Needed: the closed end of a vane pump's chamber, which also carries the rotor's free end. 20,000 a year.

- Datum: rotor axis at the chamber face; x sideways, y up.
- The cylinder's bore is 58 mm, centred at y -3.97. Its end face reaches 38 mm sideways and down and 41 mm up, and includes the open end of an oil cup, 34 mm wide from y 34 to 41, which must be closed.
- Rotor: Ø50, with slots from radius 7.7 outward; total end play 0.04 mm. Its Ø11.97 journal reaches 8.5 mm past the chamber face and runs in a bronze bush, 16 mm outside and 8 mm long.
- M4 screws at (28.5, 15.5) and (-30.5, -20); M5 screws at (±18, 28) and (±24, -30).
- Outside is oil at 1 bar, up to y 16; inside is vacuum, up to 264 N over the bore.
- The rotor's end and slots need a small, steady feed of that oil.

The plate has to stay flat within a small part of 0.04 mm. As a disc held at the bore's edge, 5 mm of sintered steel bows about 0.003 mm under 1 bar; half the thickness would bow eight times as much.

It is pressed and sintered to the cylinder's outline, which closes the oil cup as well, and the chamber face is ground flat. A hub 3.5 mm long makes the bush seat 8.5 mm deep without thickening the whole plate. The bush sits flush with the hub and 0.5 mm short of the chamber, so it can't touch the rotor. A 0.5 mm chamfer leads it in.

Oil enters through a drilled 1 mm hole 14 mm below the axis. That is 30 mm under the oil's surface, and on the circle that the rotor's slots sweep, so the hole feeds both the end face and the slots. The screw holes are plain clearance holes, which lets the plate settle on the journal before it is tightened.

CAD program (CadQuery, mm):

```python
"""Rear plate."""

import math
import cadquery as cq

CLEAR = {3: 3.4, 4: 4.5, 5: 5.5}
INLET_Y = -29
SUCTION = (INLET_Y, 28)
PILOT_D = 22  # bore for the hub of the pump's other end plate; this hub has the same diameter but fits no bore
BORE = 58
ROTOR_D = 50
CYLINDER_WALL = 4.5
PLATE_T = 5
GAP = 0.03
OFFSET = (BORE - ROTOR_D) / 2 - GAP
MODULE_SCREWS = [(18, 28), (-18, 28), (-24, -30), (24, -30)]  # M5, through the whole pump
PLATE_SCREWS = [(28.5, 15.5), (-30.5, -20)]
HUB_D, HUB_L = PILOT_D - 0.03, 3.5
WELL_DEPTH = 7
DECK = 34
PORT, PORT_END = (8, 7.5), (-23, 11)  # inlet port: width, depth and its end in the bore
BUSH_D = 16
OIL_HOLE, OIL_JET = (0, -14), 1
LEAD_IN = 0.5


def inlet_port(wall=0):
    dx, dy = SUCTION[0] - PORT_END[0], SUCTION[1] - PORT_END[1]
    width = PORT[0] + 2 * wall
    return (
        cq.Workplane("XY")
        .pushPoints([((SUCTION[0] + PORT_END[0]) / 2, (SUCTION[1] + PORT_END[1]) / 2)])
        .slot2D(math.hypot(dx, dy) + width, width, math.degrees(math.atan2(dy, dx)))
        .extrude(-PLATE_T)
    )


def module_plate():
    head = (
        cq.Workplane("XY")
        .box(48, 30, PLATE_T, centered=(True, False, False))
        .edges("|Z")
        .fillet(5)
        .translate((0, DECK + WELL_DEPTH - 30, -PLATE_T))
    )
    body = (
        cq.Workplane("XY")
        .pushPoints([(0, -OFFSET)])
        .circle(BORE / 2 + CYLINDER_WALL)
        .extrude(-PLATE_T)
        .union(head)
        .pushPoints(MODULE_SCREWS[2:])
        .circle(6.5)
        .extrude(-PLATE_T)
        .pushPoints(PLATE_SCREWS)
        .circle(4.5)
        .extrude(-PLATE_T)
        .union(inlet_port(CYLINDER_WALL))
    )
    return (
        body.faces(">Z")
        .wires()
        .toPending()
        .offset2D(4)
        .offset2D(-4)
        .extrude(-PLATE_T, combine=False)
        .pushPoints(MODULE_SCREWS)
        .hole(CLEAR[5])
    )


def plate_blank():
    """An end plate with the chamber at z = 0 and its hub downward."""
    hub = cq.Workplane("XY").circle(HUB_D / 2).extrude(-(PLATE_T + HUB_L))
    return (
        module_plate()
        .pushPoints(PLATE_SCREWS)
        .hole(CLEAR[4])
        .union(hub)
        .faces("<Z")
        .workplane(origin=(0, 0, 0))
        .cskHole(BUSH_D, BUSH_D + 2 * LEAD_IN, 90)
    )


result = (
    plate_blank()
    .copyWorkplane(cq.Workplane("XY"))
    .pushPoints([OIL_HOLE])  # meters oil on to the rotor's end and into its slots
    .hole(OIL_JET)
)
```
